Inside a vacuum interrupter, metal vapour and droplets from the arc would ruin the thin bellows that seals the moving stem. A shield on the stem must catch them. Datum is the step where the stem narrows upward from 36 to 28 mm. The bellows, 58 mm across with a 0.4 mm wall, hangs 85 mm down from the step and stretches by 20 mm as the stem rises. The contact's back is 19 mm above the step. A fixed end shield protects the lowest part of the bellows and reaches to 53 mm below the step. When the stem rises, the shield enters a fixed opening of 41 mm radius. It must survive furnace brazing and a high electric field. Three go in each breaker, 1800 a year.

A cup turned upside down over the bellows puts metal between it and the arc. Its floor has a 28.1 mm hole, sits on the stem's step and is brazed there. A 28 mm hole would be exactly as wide as the stem's neck, which leaves no play to slip the shield on or to let the braze in; the extra 0.1 mm gives 0.05 mm a side for both. The skirt is 72 mm across and reaches about 37 mm below the step, over the part of the bellows nearest the contacts.

That diameter leaves 5 mm to the fixed opening. The rim is rolled inward through 80 degrees so that no sharp edge faces the field; its lip still clears the bellows by about 1.3 mm a side, so the stem must run true.

Stainless steel 304 stands the furnace and gives off little gas. At 1.5 mm it is stiff enough to spin in two stages, rolled rim included, on simple tools. Electropolishing then removes the burrs and scratches from which a discharge could start.

CAD program (build123d, mm):

```python
"""Bellows shield, drawn as an open cup: z = 0 is the floor's outer face, which lies 1.5 above the stem's step once fitted, and z then points down the stem."""

import math
from build123d import *

def polar(centre, radius, degrees):
    return (centre[0] + radius * math.cos(math.radians(degrees)), centre[1] + radius * math.sin(math.radians(degrees)))


def heading(start, end):
    return math.degrees(math.atan2(end[1] - start[1], end[0] - start[0])) % 360


STEM_NECK = 28
BRAZE_GAP = 0.1  # on the diameter, between the stem's neck and the hole
RIM_CURL = 80  # degrees by which a shield's rim is rolled in
BELLOWS_D = 58
BELLOWS_SHIELD = (STEM_NECK + BRAZE_GAP, BELLOWS_D + 14, 38, 1.5, 4)  # hole, outside, height, wall, radius


def outline(*corners):
    """A sketch through corners (u, v) or (u, v, radius)."""
    points = [c[:2] for c in corners]
    if sum(a[0] * b[1] - b[0] * a[1] for a, b in zip(points, points[1:] + points[:1])) < 0:
        points.reverse()
    with BuildSketch() as sketch:
        Polygon(*points, align=None)
        for u, v, radius in (c for c in corners if len(c) == 3):
            fillet(sketch.vertices().sort_by_distance((u, v, 0))[0], radius)
    return sketch.sketch


def folded(thickness, *line, radius=None):
    """The section of bent sheet: one face follows the line, the metal lies to its left."""
    inside = radius or thickness
    ways = [heading(a, b) for a, b in zip(line, line[1:])]
    near, far = [line[0]], [polar(line[0], thickness, ways[0] + 90)]
    for point, before, after in zip(line[1:], ways, ways[1:]):
        turn = (after - before + 180) % 360 - 180
        near.append((*point, inside + thickness * (turn > 0)))
        far.append((*polar(point, thickness / math.cos(math.radians(turn / 2)), before + turn / 2 + 90), inside + thickness * (turn < 0)))
    return outline(*near, line[-1], polar(line[-1], thickness, ways[-1] + 90), *far[::-1])


hole, outside, height, wall, radius = BELLOWS_SHIELD
rolled = True
bead = ()

rim = (outside / 2, height)
lip = [polar(rim, radius + wall, 90 + RIM_CURL)] * rolled
with BuildPart() as shell:
    revolve(Plane.XZ * folded(wall, (hole / 2, 0), (outside / 2, 0), *bead, rim, *lip, radius=radius), Axis.Z)

result = shell.part
```
